A servomotor on a robot's turret drives a 110-tooth gear of module 2.5, and this is the pinion between them. The ratio is 5 and the axes are 165 mm apart.

Measure from the motor's flange face, away from the motor. The shaft has a shoulder at 6, then is 28 across as far as 36. It has a key 8 x 7 x 25 and an M8 thread in its end. The large gear's teeth lie from 42 to 66, beyond the shaft's end. The motor goes in with the pinion on it, through an opening that leaves a radius of 34 round the shaft.

Torque is 30 N m rated and 75 peak, reversing, at up to 3,000 rpm in grease. Yearly need: 3,000.

The teeth have to sit past the end of the shaft, so the pinion is a long sleeve. A 46 mm hub reaches back to the motor's shoulder, and 22 teeth stand at the far end. They are 28 wide, 2 more than the gear on each side. The tip diameter of 60 passes the opening.

The 28 bore grips 30 mm of shaft. At the tooth end it opens to 38 for 12 mm, leaving a step for a thick washer and the head of a screw into the shaft. Under the tooth roots 5.4 mm of wall remains there.

At 75 N m the tooth force is 2,730 N, about 140 MPa in bending, and the key presses with about 105 MPa. Tempered 42CrMo4 carries both. The piece is turned, broached and hobbed. Its teeth are induction-hardened for wear, and the bore is ground last so that the teeth run true.

The part in build123d (millimetres):

```python
"""J1 pinion. z = 0 is its tooth end, 68 from the motor's flange face, and z points to the motor."""

import itertools
import math
from typing import NamedTuple
from build123d import *

KEYS = {6: (6, 20, 3.5, 2.8), 8: (7, 25, 4, 3.3)}  # DIN 6885 by width: height, length, depth in shaft and hub
SPLINE_TIP = -0.2
SPLINE_BORE = -2.5
SPLINE_MODULE = 0.8
SPLINE_PLAY = 0.06
GLAND_WIDE = 4


def point(axis, level, at=(0, 0)):
    """The point at this level along the axis; at gives the other two coordinates, in the order x, y, z."""
    u, v = at
    return Vector({"X": (level, u, v), "Y": (u, level, v), "Z": (u, v, level)}[axis])


def stand(axis, level, at=(0, 0), way=1, turn=0):
    """The place of a round piece whose own z points along (way 1) or against (-1) the axis."""
    return Plane(point(axis, level, at), x_dir=point(axis, 0, (1, 0)), z_dir=point(axis, way)).location * Rot(0, 0, turn)


def polar(radius, angle, centre=(0, 0)):
    return centre[0] + radius * math.cos(math.radians(angle)), centre[1] + radius * math.sin(math.radians(angle))


class Seat(NamedTuple):
    """A round cut from mouth to floor. cored: open before the cut; island: left standing; fit: finished, with a lead-in."""
    name: str
    axis: str
    mouth: float
    floor: float
    d: float
    at: tuple = (0, 0)
    cored: float = 0
    fit: bool = False
    island: float = 0


class Flat(NamedTuple):
    """A face or pocket milled from mouth to floor, within an outline drawn round circles (u, v, radius). cored: cast open, with stock."""
    name: str
    axis: str
    mouth: float
    floor: float
    circles: list
    cored: bool = False


class Track(NamedTuple):
    """An O-ring groove that isn't round: its middle runs round circles (u, v, radius)."""
    name: str
    axis: str
    mouth: float
    floor: float
    circles: list


class Holes(NamedTuple):
    """Holes from mouth to floor. kind: drill, flat (a counterbore), ream or tap; frame: for holes on a slant; tip: the drill's angle."""
    name: str
    axis: str
    mouth: float
    floor: float
    d: float
    spots: list
    kind: str = "drill"
    pitch: float = 0
    frame: Location = None
    tip: float = 140


class Splined(NamedTuple):
    """A step of a shaft or of a bore that carries a spline."""
    d: float
    long: float


class Round(NamedTuple):
    """A turned piece along z from 0: steps (diameter, length), grooves outside and recesses inside (diameter, z, width), threads (d, pitch, from, to)."""
    outside: list
    inside: list = ()
    grooves: list = ()
    threads: list = ()
    edge: float = 0.5
    recesses: list = ()

    @property
    def length(self):
        return sum(length for _, length in self.outside)

    def splines(self, inside=False):
        """Nominal size, from and to of each."""
        sizes, less = (self.inside, SPLINE_BORE) if inside else (self.outside, SPLINE_TIP)
        ends = itertools.accumulate(length for _, length in sizes)
        return [(round(step.d - less), end - step.long, end) for step, end in zip(sizes, ends) if isinstance(step, Splined)]


class Gear(NamedTuple):
    """A spur gear along z from 0: nose steps, the teeth, then hub steps; key: the width of its keyway."""
    module: float
    teeth: int
    width: float
    inside: list
    key: int = 0
    hub: list = ()
    nose: list = ()
    recesses: list = ()

    @property
    def tip(self):
        return self.module * (self.teeth + 2)

    @property
    def blank(self):
        return Round([*self.nose, (self.tip, self.width), *self.hub], self.inside, recesses=self.recesses)

    @property
    def face(self):
        return sum(length for _, length in self.nose)

    @property
    def keyway(self):
        """Bore, width, from and to; a blind one begins at its recess."""
        return self.inside[-1][0], self.key, sum(z + wide for _, z, wide in self.recesses), self.blank.length


class Motor(NamedTuple):
    """A servomotor: its flange bears on z = 0, and its shaft points to -z."""
    name: str
    side: float
    flange: float
    long: float
    cap: float
    pilot: float
    pcd: float
    screw: int
    shaft: float
    reach: float
    key: int
    end_screw: int
    kg: float


def spline_teeth(size):
    """Their number, and their profile shift."""
    teeth, rest = divmod(round((size + SPLINE_TIP) / SPLINE_MODULE, 3) - 2, 1)
    return int(teeth), round(rest / 2, 3)


MAIN_MOTOR = Motor("AC servomotor 5.5 kW 30 N m 4000 rpm 200 V with 35 N m spring brake and absolute encoder, oil seal, IP65, flange 174", 174, 18, 196, 112, 114.3, 200, 12, 28, 36, 8, 8, 25)
BACKLASH = 0.04
J1_PINION = Gear(2.5, 22, 28, [(38, 12), (MAIN_MOTOR.shaft, 50)], MAIN_MOTOR.key, [(46, 34)])


def outline(*corners):
    """A face through corners (u, v) or (u, v, radius)."""
    with BuildSketch() as face:
        with BuildLine():
            Polyline([c[:2] for c in corners], close=True)
        make_face()
        for u, v, radius in (c for c in corners if len(c) == 3):
            fillet(face.vertices().sort_by_distance((u, v, 0))[0], radius)
    return face.sketch


def tangents(circles):
    """The straight runs of a belt laid anticlockwise round circles (u, v, radius); a negative radius is a hollow."""
    runs = []
    for a, b in zip(circles, [*circles[1:], circles[0]]):
        out = math.degrees(math.atan2(b[1] - a[1], b[0] - a[0]) - math.acos((a[2] - b[2]) / math.dist(a[:2], b[:2])))
        runs.append((polar(a[2], out, a), polar(b[2], out, b)))
    return runs


def belt(*circles):
    """The face inside such a belt."""
    runs = tangents(circles)
    with BuildSketch() as face:
        with BuildLine():
            for (start, end), (onward, _) in zip(runs, runs[1:] + runs[:1]):
                Line(start, end)
                if math.dist(end, onward) > 1e-6:
                    TangentArc(end, onward, tangent=Vector(end) - Vector(start))
        make_face()
    return face.sketch


def corners(u0, u1, v0, v1, radius):
    """The four circles of a rounded rectangle."""
    return [(u0 + radius, v0 + radius, radius), (u1 - radius, v0 + radius, radius), (u1 - radius, v1 - radius, radius), (u0 + radius, v1 - radius, radius)]


def oblong(u0, u1, v0, v1, radius=0):
    return belt(*corners(u0, u1, v0, v1, radius))


def slab(sketch, axis, start, end, edge=0, draft=0, heel=0, mode=Mode.ADD):
    """Extrudes a sketch along the axis, narrowing by draft; edge rounds its end, heel its start."""
    face = sketch.face()
    with BuildPart() as part:
        extrude(face if face.normal_at().Z > 0 else -face, abs(end - start), taper=draft)
        for radius, level in ((edge, -1), (heel, 0)):
            if radius:
                fillet(part.faces().sort_by(Axis.Z)[level].edges(), radius)
    plane = {"X": Plane.YZ, "Y": Plane.XZ, "Z": Plane.XY}[axis]
    solid = part.solid() if plane.z_dir.dot(point(axis, end - start)) > 0 else part.solid().mirror(Plane.XY)
    add(solid.moved(Pos(point(axis, start)) * plane.location), mode=mode)


def turned(profile, axis="Z", at=(0, 0), mode=Mode.ADD, seam=0):
    """Revolves a profile of (radius, level) or (radius, level, fillet) about the axis."""
    add(Solid.revolve(Plane.XZ * outline(*profile).face(), 360, Axis.Z).moved(stand(axis, 0, at, turn=seam)), mode=mode)


def drum(d, start, end, axis="Z", at=(0, 0), bore=0, mode=Mode.ADD):
    turned([(bore / 2, start), (d / 2, start), (d / 2, end), (bore / 2, end)], axis, at, mode)


LEAD_IN = 0.6


def drilled(holes):
    """Diameter and full depth of the drill that comes before a tap or reamer."""
    deep = abs(holes.mouth - holes.floor)
    return {"tap": (round(holes.d - holes.pitch, 2), deep + 2 * holes.pitch), "ream": (holes.d - 0.15, deep + 1)}.get(holes.kind, (holes.d, deep))


def hole_cutter(holes):
    deep, (d, full) = abs(holes.mouth - holes.floor), drilled(holes)
    tip = 0 if holes.kind == "flat" else d / 2 / math.tan(math.radians(holes.tip / 2))
    if holes.kind == "ream":
        deep = full
    step = [(d / 2, -deep), (d / 2, -full)] if full > deep else []
    return Solid.revolve(Plane.XZ * outline((0, 0), (holes.d / 2, 0), (holes.d / 2, -deep), *step, (0, -full - tip)).face(), 360, Axis.Z)


def cutters(cut):
    """The solids that a seat, a face or a set of holes takes away."""
    way = 1 if cut.mouth > cut.floor else -1
    if isinstance(cut, Holes):
        cutter = hole_cutter(cut)
        return [cutter.moved((cut.frame or Location()) * stand(cut.axis, cut.mouth, spot, way)) for spot in cut.spots]
    with BuildPart() as cutter:
        if isinstance(cut, Flat):
            slab(belt(*cut.circles), cut.axis, cut.floor, cut.mouth)
        elif isinstance(cut, Track):
            outer, inner = [belt(*[(u, v, radius + side * GLAND_WIDE / 2) for u, v, radius in cut.circles]) for side in (1, -1)]
            slab(outer - inner, cut.axis, cut.floor, cut.mouth)
        else:
            r = cut.d / 2
            mouth = [(r, cut.mouth - way * LEAD_IN), (r + LEAD_IN, cut.mouth)] if cut.fit else [(r, cut.mouth)]
            turned([(cut.island / 2, cut.floor), (r, cut.floor), *mouth, (cut.island / 2, cut.mouth)], cut.axis, cut.at)
    return cutter.solids()


def machine(cuts):
    """Takes the faces, then the seats, then the holes off the piece that is being built."""
    for kind in ((Flat, Track), Seat, Holes):
        solids = [solid for cut in cuts if isinstance(cut, kind) for solid in cutters(cut)]
        if solids:
            add(solids, mode=Mode.SUBTRACT)


def steps(sizes):
    """The corners (radius, z) of stepped diameters."""
    points, z = [], 0
    for d, length in sizes:
        points += [(d / 2, z), (d / 2, z + length)]
        z += length
    return points


def section(piece):
    """Half the section of a turned piece, up the outside and down the inside, with its outer corners chamfered."""
    sharp = [Vector(p) for p in steps(piece.outside) + steps(piece.inside or [(0, piece.length)])[::-1]]
    points = []
    for a, b, c in zip(sharp[-1:] + sharp, sharp, sharp[1:] + sharp[:1]):
        if b.X > 0 and (b - a).cross(c - b).Z > 0:
            size = min(piece.edge, 0.45 * (b - a).length, 0.45 * (c - b).length)
            points += [b + (a - b).normalized() * size, b + (c - b).normalized() * size]
        else:
            points.append(b)
    return [(p.X, p.Y) for p in points]


def keyway(bore, key, start, end):
    """Cuts a hub's keyway on the +x side."""
    slab(oblong(0, bore / 2 + KEYS[key][3], -key / 2, key / 2), "Z", start, end, mode=Mode.SUBTRACT)


def flank(module, teeth, backlash, shift=0, depths=(1.25, 1)):
    """An involute flank from root to tip: radius, and degrees from the tooth's middle."""
    pitch, pressure = module * teeth / 2, math.radians(20)
    base, root, tip = pitch * math.cos(pressure), pitch + (shift - depths[0]) * module, pitch + (shift + depths[1]) * module

    def half(radius):
        slope = math.acos(min(1, base / radius))
        return math.degrees(((math.pi / 2 + 2 * shift * math.tan(pressure)) * module - backlash) / (2 * pitch) + math.tan(pressure) - pressure - math.tan(slope) + slope)

    low = max(base, root)
    return [(r, half(r)) for r in [root] * (base > root) + [low, (low + tip) / 2, tip]]


def cut_teeth(module, teeth, shift, backlash, start, end):
    """Cuts the gaps between the teeth."""
    side, pitch, overrun = flank(module, teeth, backlash, shift, (1.25, 1.05)), 360 / teeth, 0.2
    with BuildSketch(Plane.XY.offset(start - overrun), mode=Mode.PRIVATE) as gap:
        with BuildLine():
            lower, upper = [polar(r, a) for r, a in side], [polar(r, pitch - a) for r, a in side]
            ThreePointArc(*lower[-3:])
            ThreePointArc(*upper[-3:])
            Polyline(*lower[-3::-1], *upper[:-2])
            Polyline(lower[-1], polar(side[-1][0] + 1, pitch / 2), upper[-1])
        make_face()
    add([Solid.extrude(gap.sketch.face().rotate(Axis.Z, k * pitch), (0, 0, end - start + 2 * overrun)) for k in range(teeth)], mode=Mode.SUBTRACT)


def broached(size):
    """The corners of the broach for a hub's spline."""
    teeth, shift = spline_teeth(size)
    side = flank(SPLINE_MODULE, teeth, 0, shift, (0.55, 1.15))
    return [polar(r, 360 * k / teeth + a) for k in range(teeth) for r, a in [(r, -a) for r, a in side] + side[::-1]]


def broach(size, start, end):
    """Cuts a hub's spline."""
    add(Solid.extrude(Face(Wire.make_polygon([(x, y, start) for x, y in broached(size)])), (0, 0, end - start)), mode=Mode.SUBTRACT)


def round_piece(piece, cuts=()):
    with BuildPart() as part:
        turned(section(piece))
        for d, z, wide in piece.grooves:
            drum(d + 10, z, z + wide, bore=d, mode=Mode.SUBTRACT)
        for d, z, wide in piece.recesses:
            drum(d, z, z + wide, mode=Mode.SUBTRACT)
        for size, start, end in piece.splines():
            cut_teeth(SPLINE_MODULE, *spline_teeth(size), SPLINE_PLAY, start, end)
        for spline in piece.splines(inside=True):
            broach(*spline)
        machine(cuts)
    return part.part


gear = J1_PINION
cuts = ()

with BuildPart() as part:
    add(round_piece(gear.blank, cuts))
    if gear.key:
        keyway(*gear.keyway)
    cut_teeth(gear.module, gear.teeth, 0, BACKLASH * gear.module, gear.face, gear.face + gear.width)

result = part.part
```
